Design a small retainer that holds a brace strap down on its pad and stops it wandering sideways. The strap is 38 mm wide and 2 mm thick and must lie flat without being squeezed; the pad is 56 mm wide, with a firm sewn edging 5 mm wide along both sides, and the strap's underside lies level with the edging's face. It sees only light sideways pulls, but is worn against clothing and washed. Thirty are needed a year.

A strip of 1 mm webbing, 7 mm wide, does this without a hard edge near the leg. It bridges the strap and is sewn down at both ends.

Each foot is 4 mm long and ends 1 mm inside the pad's edge, so it sits fully on the 5 mm edging. From there the strip rises through two bends of 1.5 mm radius. Its underside lies 2.1 mm above the edging's face, against 2 mm of strap: enough not to squeeze it, close enough to hold it flat. The level part is 39 mm long, which leaves 0.5 mm at each side of the strap.

The strip is of polyester. It is cut flat with a hot knife, which seals its ends so that the short feet don't fray in the wash, and pressed over a form with a warm iron to set the bends before sewing.

The part in FreeCAD (millimetres):

```python
"""Strap keeper."""

import math
import FreeCAD as App
import Part
from FreeCAD import Vector

WEBBING = 2
STRAP_WIDTH = 38
PAD_WIDTH = 56
KEEPER_WIDTH = 7
KEEPER_THICK = 1


def polar(r, angle):
    return r * math.cos(math.radians(angle)), r * math.sin(math.radians(angle))


def course(pegs, start, end, tail=0):
    """The way of a band round (x, y, radius) pegs, positive anticlockwise, from one angle on the first to one on the last: (x, y, heading, length, radius) legs."""
    headings = [start + math.copysign(90, pegs[0][2])]
    for a, b in zip(pegs, pegs[1:]):
        headings.append(math.degrees(math.atan2(b[1] - a[1], b[0] - a[0]) - math.asin((b[2] - a[2]) / math.dist(a[:2], b[:2]))))
    headings.append(end + math.copysign(90, pegs[-1][2]))
    touch = lambda peg, heading: tuple(c + v for c, v in zip(peg, polar(peg[2], heading - 90)))
    legs = []
    for k, peg in enumerate(pegs):
        sweep = (headings[k + 1] - headings[k]) * math.copysign(1, peg[2]) % 360
        legs.append((*touch(peg, headings[k]), headings[k], abs(peg[2]) * math.radians(sweep), peg[2]))
        leave = touch(peg, headings[k + 1])
        run = math.dist(leave, touch(pegs[k + 1], headings[k + 1])) if k + 1 < len(pegs) else tail
        if run:
            legs.append((*leave, headings[k + 1], run, 0))
    return legs


def length_of(legs):
    return sum(leg[3] for leg in legs)


def along(legs, s, left=0):
    """The point s along a course, and so far to its left."""
    for x, y, heading, run, r in legs:
        if s <= run + 1e-9:
            break
        s -= run
    steps = [polar(r, heading + 90), polar(left - r, heading + 90 + math.degrees(s / r))] if r else [polar(s, heading), polar(left, heading + 90)]
    return Vector(x + steps[0][0] + steps[1][0], y + steps[0][1] + steps[1][1], 0)


def band(legs, thick):
    """The section of a band whose middle follows a course."""
    edges = []
    # out along the right side, back along the left, with an end across after each
    for side, way, fractions, s in ((-thick / 2, legs, (0, 0.5, 1), length_of(legs)), (thick / 2, legs[::-1], (1, 0.5, 0), 0)):
        for leg in way:
            points = [along([leg], leg[3] * f, side) for f in fractions]
            curve = Part.Arc(*points) if leg[4] else Part.LineSegment(points[0], points[2])
            edges.append(curve.toShape())
        edges.append(Part.LineSegment(along(legs, s, side), along(legs, s, -side)).toShape())
    return Part.Face(Part.Wire(edges))


LAYER = WEBBING + 0.1
KEEPER_BEND, KEEPER_RISE = 1.5, LAYER
KEEPER_COURSE = [(-PAD_WIDTH / 2 + 1, KEEPER_THICK / 2, 0, 4, 0)]
KEEPER_COURSE += course([(-PAD_WIDTH / 2 + 5, KEEPER_THICK / 2 + KEEPER_BEND, KEEPER_BEND), (-STRAP_WIDTH / 2 - 0.5, KEEPER_THICK / 2 + KEEPER_RISE - KEEPER_BEND, -KEEPER_BEND),
                         (STRAP_WIDTH / 2 + 0.5, KEEPER_THICK / 2 + KEEPER_RISE - KEEPER_BEND, -KEEPER_BEND), (PAD_WIDTH / 2 - 5, KEEPER_THICK / 2 + KEEPER_BEND, KEEPER_BEND)], 270, 270, 4)

section = band(KEEPER_COURSE, KEEPER_THICK).translated(Vector(0, 0, -KEEPER_WIDTH / 2))

result = section.extrude(Vector(0, 0, KEEPER_WIDTH))
Part.show(result)
```
